Design the cover for one side of a coupler's rear USB socket. A mirrored counterpart closes it at x = 0 and will follow your joint. Datum: port axis at the coupler's front face; y rearward, z up, this part on the −x side, mm.

The front housing ends at y 24, 16.1 wide, z −10.9 to 9.3, with its latch's root down to −11.4. Inside it, the side wall is at x −6.77 at y 17 and −6.83 at y 24, with z −7 to 8 free. Two windows there, 1.2 long and 2.8 high, have rear edges at y 19.1 and centres at z 4.1 and −3.1.

The socket is 5.72 × 13.1, mouth at y 34.3. Its board, x −2.86 to −4.06 and 13 high, runs from the front housing's ribs at y 10.25 to y 24.25 and must have no end play; solder tails reach x −4.86.

A snagged cable pulls the board rearward with 50 N. V-0 plastic, no side slides, no welder; 100,000 a year.

With no side slides, everything has to draw along x, away from the split. I mould the half in flame-retardant ABS, which also takes solvent cement.

A 1 mm tab runs forward inside the housing wall, with two barbs 0.45 mm high. They hold on 0.40 mm past the wall, so 50 N on this half alone gives 50 / (2 × 2.6 × 0.40) = 24 MPa. Their holding faces are square, because a pull tends to open the joint.

Two crush pads, 0.8 mm wide and 0.4 mm high, overlap the board's end by 0.24 mm when the half is pushed home, and a board 0.1 mm short by 0.14 mm. The barbs have 0.04 mm of play in their windows, so the half settles back by as much: an overlap of only 0.04 mm would lose its squeeze, and leave the short board 0.1 mm of end play. The pads meet the board over 2 × 0.8 × 1.1 = 1.8 mm², so at ABS's yield of about 40 MPa they press with some 70 N, or 35 N each. By a rough beam estimate the rib behind each pad gives about 700 N/mm, so it springs back by 35 / 700 = 0.05 mm, and the pad itself by about 0.01 mm. The play takes 0.04 of these 0.06 mm, which leaves 0.02 mm of squeeze, with the short board too. That is little, so the barbs' play must be held closely and measured on the first mouldings. Angle ribs behind them back the pads and guide the socket with 0.1 mm of play.

Two pegs of 1.24 mm, pressed into 1.2 mm holes in the counterpart, align the halves while the cement sets. The pocket's roof and floor lean 3°, so that core and cavity meet at an angle along the open front instead of sliding on each other.

The model, in CadQuery:

```python
"""Left half."""

import math
import cadquery as cq

LENGTH, SEAM = 34.5, 24
WALL, EDGE_R, SMALL_R, BREAK, DRAFT, PLAY = 1.2, 0.5, 0.3, 0.2, 0.5, 0.1
GRIP = 0.04  # of the press fits
PORT_W = 5.12
PORT_H = 12.5
SHELL_T = 0.3
SHELL_W, SHELL_H = PORT_W + 2 * SHELL_T, PORT_H + 2 * SHELL_T
BOARD_L = 14
BOARD_ENDS = ((LENGTH - BOARD_L) / 2, (LENGTH + BOARD_L) / 2)
BODY_W = 15.8
TOP = 9.2
BELLY = -8.2
WINDOW_W, WINDOW_H = SHELL_W + 2 * PLAY, SHELL_H + 2 * PLAY
SNAP_Y, SNAP_L, SNAP_W, SNAP_Z = 19.1, 1.2, 2.8, (4.1, -3.1)  # the windows' rear edge, size and heights
RIB_T, RIB_Z = 1.2, 5.3
REAR_W, REAR_TOP, REAR_BOTTOM = 15.7, 9.3, -10.3
TAB_T, TAB_Y, BARB_H, BARB_LAND = 1, 17, 0.45, 0.3
TAB_X = BODY_W / 2 - WALL + GRIP
SHUT_OFF = 3  # draft of the pocket's roof and floor, along whose front edges core and cavity shut on each other
POCKET_TOP = TOP - WALL + (TAB_X - TAB_T) * math.tan(math.radians(SHUT_OFF))  # at the split; the roof runs down to the tab's edge
POCKET_BOTTOM, POCKET_D = REAR_BOTTOM + REAR_TOP - POCKET_TOP, REAR_W / 2 - WALL
BRACE_Y, CRUSH_W, CRUSH_H = 27.8, 0.8, 0.4
SQUEEZE = 0.24  # the crush pads' overlap with the board: more than its shortfall and the barbs' play
PEG_D, PEG_L, BOSS_D = 1.2, 2, 3.2
PEGS = [(30.5, 8), (30.5, -8.7)]


def prism(z, outline, width):
    """An outline, extruded evenly to both sides of its plane."""
    return cq.Workplane("XY", origin=(0, 0, z)).polyline(outline).close().extrude(width / 2, both=True)


def crosswise(front, rear, bottom, top, depth, taper=DRAFT):
    """A block or pocket of a rear half, drafted away from the split."""
    return (
        cq.Workplane("YZ", origin=(0, (front + rear) / 2, (bottom + top) / 2))
        .rect(rear - front, top - bottom)
        .extrude(depth, taper=taper)
    )


def rear_half():
    """The half on the +x side, with pegs."""
    depth, floor, roof, stop = POCKET_D, POCKET_BOTTOM, POCKET_TOP, BOARD_ENDS[1] - SQUEEZE + CRUSH_H
    half = (
        crosswise(SEAM, LENGTH, REAR_BOTTOM, REAR_TOP, REAR_W / 2)
        .edges(cq.selectors.BoxSelector((WALL, SEAM + WALL, REAR_BOTTOM - 1), (REAR_W, LENGTH + 1, REAR_TOP + 1)))
        .fillet(EDGE_R)
    )

    # Pocket and rear window; an angle rib on roof and floor guides the socket, and leaves the side wall free to give with the tab
    pocket = crosswise(TAB_Y, LENGTH, floor, roof, depth, SHUT_OFF).intersect(
        crosswise(SEAM - WALL, LENGTH - WALL, REAR_BOTTOM, REAR_TOP, depth)
    )
    boss_r = BOSS_D / 2
    root_r = boss_r + depth * math.tan(math.radians(DRAFT))
    for y, z in PEGS:
        boss = (
            cq.Workplane(cq.Plane(origin=(0, y, z), xDir=(1, 0, 0), normal=(0, -z, 0)))
            .polyline([(0, 0), (depth, 0), (depth, root_r), (0, boss_r)])
            .close()
            .revolve(360, (0, 0), (1, 0))
        )
        pocket = pocket.cut(boss)
    half = (
        half.cut(pocket)
        .edges(cq.selectors.BoxSelector((depth - GRIP, SEAM + PLAY, REAR_BOTTOM), (depth + GRIP, LENGTH, REAR_TOP)))
        .fillet(SMALL_R)
    )
    for way, wall in ((1, roof), (-1, -floor)):
        legs = [
            ((stop + BRACE_Y) / 2, RIB_Z + RIB_T / 2, BRACE_Y - stop, RIB_T),
            (stop + RIB_T / 2, (RIB_Z + wall + PLAY) / 2, RIB_T, wall + PLAY - RIB_Z),
        ]
        for y, z, length, height in legs:
            leg = (
                cq.Workplane(cq.Plane(origin=(depth, y, way * z), xDir=(0, 1, 0), normal=(-1, 0, 0)))
                .rect(length, height)
                .extrude(depth, taper=DRAFT)
            )
            half = half.union(leg)
        # Its crush pad takes up the board's length, and clamps it against the front housing's ribs even once the barbs have settled
        half = half.union(
            cq.Workplane("XY", origin=(0, stop, way * (RIB_Z + RIB_T / 2)))
            .box(depth, 2 * CRUSH_H, CRUSH_W, centered=(False, True, True))
        )
    half = half.cut(
        cq.Workplane("XY", origin=(0, SEAM, -WINDOW_H / 2))
        .box(WINDOW_W / 2, LENGTH - SEAM, WINDOW_H, centered=False)
    )

    # A tab slides along the front housing's side wall, with a barb for each window; its root blends into the side wall
    inner, middle = TAB_X - TAB_T, (TOP + BELLY) / 2
    tab = prism(
        middle,
        [(TAB_X, stop + RIB_T), (TAB_X, TAB_Y), (inner, TAB_Y), (inner, stop), (depth, stop + RIB_T)],
        TOP - BELLY - 2 * WALL,
    )
    half = half.union(tab).edges(cq.selectors.NearestToPointSelector((TAB_X, SEAM, middle))).fillet(SMALL_R)
    catch = SNAP_Y - GRIP
    for z in SNAP_Z:
        half = half.union(
            prism(
                z,
                [(TAB_X, catch), (TAB_X + BARB_H, catch), (TAB_X + BARB_H, catch - BARB_LAND), (TAB_X, SNAP_Y - SNAP_L)],
                SNAP_W - 2 * PLAY,
            )
        )

    # Pressed pegs on the two bosses align the halves, and hold them while the cement on the split sets
    pegs = cq.Workplane("YZ").pushPoints(PEGS).circle((PEG_D + GRIP) / 2).extrude(-PEG_L)
    return half.union(pegs).edges("<X").chamfer(BREAK)


result = rear_half().mirror("YZ")
```
